- Carries filtered isopropanol straight up from a valve manifold to a pipe union, on its way to a filling station.
- Datum: the tube stop in the manifold's fitting. The stop in the union is 676 mm above it.
- Both ends are compression fittings for 1/2 inch (12.7 mm) tube, whose ferrules bite on the outside.
- An earth clamp grips the outside 68 mm above the datum, and relies on this part to conduct.
- 3 bar in use, 4.5 bar in test; 8 l/min.
- The liquid has passed a 0.05 µm filter, so the part may shed neither particles nor metal. Deionised water flushes it too.
- 40 a year.

The earth clamp rules out plastic tube, and the filtered liquid asks for a smooth, clean bore. That leads to 316L, deburred and cleaned after cutting.

The fittings fix the outside at 12.7 mm and the length at 676 mm. The wall is my choice: 1.2 mm. At the 4.5 bar test the hoop stress is only 0.45 x 10.3 / (2 x 1.2) = 1.9 MPa, so pressure does not decide it; the wall mainly has to back up the ferrules. The bore of 10.3 mm carries 8 l/min at 1.6 m/s.

The pipe is a plain straight length, sawn square at both ends so that it seats on the stops. With no bends or welds there is nowhere for particles to lodge.

The part in build123d (millimetres):

```python
"""Riser pipe. Stands at z = 0 on the tube stop in the manifold's fitting, and ends at the stop in the union."""

from build123d import *

CUT = Mode.SUBTRACT
DEPTH = 1100
WALL = 10
INNER_REAR = DEPTH - WALL
PIPE_D = 12.7
PIPE_WALL = 1.2
FITTING_STOP = 12
MANIFOLD_D = 90
MANIFOLD_AT = (1035, INNER_REAR - MANIFOLD_D / 2, 400)
PIPE_UNION_Z = 1100
outside = PIPE_D
bore = PIPE_D - 2 * PIPE_WALL
length = PIPE_UNION_Z - MANIFOLD_AT[2] - 2 * FITTING_STOP

with BuildPart() as ring:
    with BuildSketch():
        Circle(outside / 2)
        Circle(bore / 2, mode=CUT)
    extrude(amount=length)

result = ring.part
```
